- A spring that holds a toy drone's folding arm open or folded, with at least 15 N·mm at each end. 400,000 a year.
- Datum: hinge axis, mid-width; distances inward from it, z up.
- Arm: two greased plastic lobes, from 1.2 to 3.1 mm either side of the middle. They reach 3.2 mm inward when open, 4.0 at mid-travel and 3.5 folded, pin play included. The force acts 1.9 mm below the axis when open and 1.55 mm above it when folded.
- Hub: two flat seats 3.2 mm inward, their inner edges 20.6 mm apart; end walls 23 mm apart.
- Height free: z = -2.9 to 2.3. From 4 to 7.5 mm either side of the middle the ceiling slopes down to z = 0.5, stays there to 9.5, and then rises again.
- It goes in from below, by hand.

A flat strip across the two seats is the simplest spring that fits, and it needs no forming. At 4.8 x 0.4 mm, its rate is about 48 x 190,000 x 0.0256 / 20.6³ = 27 N/mm. Its thickness stands in the lobes' way, so it is bent 0.4 mm when open: 11 N, or 21 N·mm. Folded, it is bent 0.7 mm: about 18 N and 28 N·mm.

Mid-travel is the hard case. There the bowed leaf bears on the lobes' outer edges, which stiffens it. It presses with about 37 N, and the stress reaches 18.5 x 7.2 / 0.128 = 1,040 MPa. That calls for 301 strip in a very hard temper, blanked with the length across the strip and tumbled to take the burrs off.

The upper edge dips 1.8 mm to clear the low ceiling, and rises in an ear at each end to keep the leaf square on its seat. Its corners are rounded.

CAD program (build123d, mm):

```python
"""Detent leaf. x runs along the hinge axis, y is up, and z points outward, to the lobes.
The origin is on the leaf's back at mid-length, 3.2 mm inward of the hinge axis and 0.3 mm below it."""

from build123d import *

PLAY = 0.1
HAUNCH_FROM, HAUNCH_FULL, HAUNCH_TO, HAUNCH_DROP = 4, 7.5, 9.5, 1.8  # the haunches, where the hub's ceiling comes down: the slope's start and end, the low part's end, and the drop
LEAF_L = 22.6
LEAF_W = 4.8
LEAF_T = 0.4
LEAF_CORNER = 1.2


def leaf_corners():
    """The upper edge dips under each haunch, and rises again in an ear that keeps the leaf square on its seat."""
    x, y, ear = LEAF_L / 2, LEAF_W / 2, HAUNCH_TO + 3 * PLAY
    half = [(x - LEAF_CORNER, -y), (x, LEAF_CORNER - y), (x, y - LEAF_CORNER), (ear, y - LEAF_CORNER + x - ear),
            (ear, y - HAUNCH_DROP), (HAUNCH_FULL - 2 * PLAY, y - HAUNCH_DROP), (HAUNCH_FROM - 2 * PLAY, y)]
    return half + [(-a, b) for a, b in half[::-1]]


with BuildPart() as leaf:
    with BuildSketch() as blank:
        Polygon(*leaf_corners(), align=None)
        fillet(blank.vertices(), LEAF_T)
    extrude(amount=LEAF_T)

result = leaf.part
```
